- Draws heat from four flat rectifiers on a circuit board, through a soft pad on top of them. Their loss isn't measured yet, so aim for plenty of surface.
- Datum, mm: centre of the row of four, on the board's top; x along the air, y along the row.
- Rectifiers: 1 high, at y = ±2.9 and ±8.7. The pad is 1.5 thick when squeezed, so this part's underside is at z = 2.5.
- It is held by one 2 mm solder post at x = 6.2, y = 0, which stands up to z = 8.5. The post is pressed into a 2 mm hole, over which its knurl stands 0.15.
- Room: a transformer ends at x = −4.5 and copper bars begin at x = 9.5. A second row, with its own sink, is centred 23.2 to the side. An insulated lid is at z = 31.9.
- Two per product: 200,000 a year.

Surface in a short space means upright fins along the air, so I saw slices from an extruded aluminium 6063-T6 comb. A slice of 12, from x = −4 to 8, fits between transformer and bars.

The base is 21 wide, which leaves 2.2 to the neighbouring sink, and 2.5 thick, to spread heat sideways from the rectifiers. Six fins, 1 thick at 4 pitch, rise to 22 above the foot. The lid would allow more, but the 3 wide gaps are already 6.5 times as deep as wide, and taller fins would put more strain on the die's tongues. The fins' sides give about 28 cm².

With an even number of fins, a gap falls on the centre line. The post's hole goes straight through the base there, and the post stands between the two middle fins with 0.5 on each side. The flat underside lies on the pad.

The part in CadQuery (millimetres):

```python
"""Rectifier sink. It lies on four rectifiers; its solder post stands between the middle fins.
Here z = 0 is the sink's underside, 2.5 above the board's top."""

import cadquery as cq

fin = 1
post_d = 2
comb_x = (-4, 8)
comb_height = 22
comb_base = 2.5
comb_fins = 6
comb_pitch = 4
comb_post = 6.2
comb_width = (comb_fins - 1) * comb_pitch + fin


def comb_section():
    """Across the air: upright fins on a flat base."""
    corners = []
    for y in (i * comb_pitch - comb_width / 2 for i in range(comb_fins)):
        corners += [(y, comb_base), (y, comb_height), (y + fin, comb_height), (y + fin, comb_base)]
    return [(comb_width / 2, 0), (-comb_width / 2, 0), *corners[1:-1]]


sink = (
    cq.Workplane("YZ")
    .workplane(offset=comb_x[0])
    .polyline(comb_section())
    .close()
    .extrude(comb_x[1] - comb_x[0])
)

# Fin roots, base corners, fin tips
sink = sink.edges("|X").filter(lambda e: abs(e.Center().z - comb_base) < 1e-3).fillet(1.2)
sink = sink.edges("|X and <Z").fillet(0.4)
sink = sink.edges("|X and >Z").fillet(0.45)

post_hole = cq.Workplane("XY").center(comb_post, 0).circle(post_d / 2).extrude(comb_height)

result = sink.cut(post_hole)
```
